Twelve TO-220 transistors of a scooter's motor controller give their heat to a cast aluminium ledge. Something must lie between them that passes heat but no current.
- Transistors: one row, pitch 16 mm, each held by an M3 screw that goes into the ledge; an insulating bush keeps the screw off the tab. Each is 10 mm wide and reaches 12.7 mm from its screw on the leg side and 2.8 mm on the other.
- Ledge: flat, from 14.3 mm on the leg side of the screw line to a wall 5.1 mm on the other; it runs 9.8 mm past the end screws
- Up to 67.2 V between tabs and ledge, and between neighbouring tabs
- Worst heat: one transistor carries 30 A at 10.5 mΩ, and half as much again when it is hot: about 14 W
- Laid by hand before the board goes in
- 10,000 a year

Soft silicone sheet with a heat-conducting ceramic filler insulates and fills the casting's unevenness, and a steel-rule die cuts it in one stroke. One strip for the whole row replaces twelve loose pads: it is laid once, with its twelve holes over the tapped holes in the ledge.

The strip is 18.3 × 190 mm. It reaches past the transistors by 0.8 mm on the leg side and 2 mm on the other side and at both ends, so a tab that sits a little off still has pad under its edge. It stays on the ledge all round.

At 0.5 mm it is thin, because the heat has to cross it. The sheet must conduct at least 3 W/(m·K): through the 147 mm² under a transistor, 14 W then cost about 16 K. Plain silicone, at about 0.2 W/(m·K), would cost some 240 K. The holes are 3.2 mm, just enough for an M3 screw, so little contact area is lost where the screw presses hardest. The corners have a 1 mm radius.

CAD program (build123d, mm):

```python
"""Thermal pad. The screw line runs along y at x = 80.5; the transistors' legs are on the side of smaller x."""

import math
from build123d import *

FET_X = 80.5
FET_YS = [16 * k - 88 for k in range(12)]
THERMAL_T = 0.5
FET_SCREWS = [(FET_X, y) for y in FET_YS]
THERMAL_PAD = (67, 85.3, FET_YS[0] - 7, FET_YS[-1] + 7)
CUT = Mode.SUBTRACT


def tan(degrees):
    return math.tan(math.radians(degrees))


def outline(points, plane=Plane.XY):
    """A sketch through corners (u, v); (u, v, r) is rounded, and (u, v, "arc") lies on an arc between its neighbours."""
    arcs, ends = [], []
    for before, p, after in zip(points[-1:] + points[:-1], points, points[1:] + points[:1]):
        corner = Vector(p[:2])
        if len(p) == 2 or not p[2]:
            ends.append((corner, corner))
            continue
        if p[2] == "arc":
            ends.append((Vector(before[:2]), Vector(after[:2])))
            arcs.append(Edge.make_three_point_arc(ends[-1][0], corner, ends[-1][1]))
            continue
        u, v = (Vector(before[:2]) - corner).normalized(), (Vector(after[:2]) - corner).normalized()
        half = math.radians(u.get_angle(v)) / 2
        ends.append((corner + u * (p[2] / math.tan(half)), corner + v * (p[2] / math.tan(half))))
        arcs.append(Edge.make_three_point_arc(ends[-1][0], corner + (u + v).normalized() * (p[2] / math.sin(half) - p[2]), ends[-1][1]))
    lines = [Edge.make_line(a[1], b[0]) for a, b in zip(ends, ends[1:] + ends[:1]) if (a[1] - b[0]).length > 1e-6]
    return plane * Face(Wire(arcs + lines))


def oblong(x0, x1, y0, y1, r=0, plane=Plane.XY):
    return outline([(x0, y0, r), (x1, y0, r), (x1, y1, r), (x0, y1, r)], plane)


def rod(start, end, d, draft=0):
    """A round pin or hole, d across at its end and wider toward its start by the draft."""
    way = Vector(end) - Vector(start)
    plane = Plane(start, z_dir=way)
    return Solid.make_cone(d / 2 + way.length * tan(draft), d / 2, way.length, plane) if draft else Solid.make_cylinder(d / 2, way.length, plane)


def pegs(places, root, tip, d, draft=0):
    """Upright bosses or holes."""
    return [rod((x, y, root), (x, y, tip), d, draft) for x, y in places]


with BuildPart() as pad:
    extrude(oblong(*THERMAL_PAD, 1), THERMAL_T, dir=(0, 0, 1))
    add(pegs(FET_SCREWS, 0, THERMAL_T, 3.2), mode=CUT)

result = pad.part
```
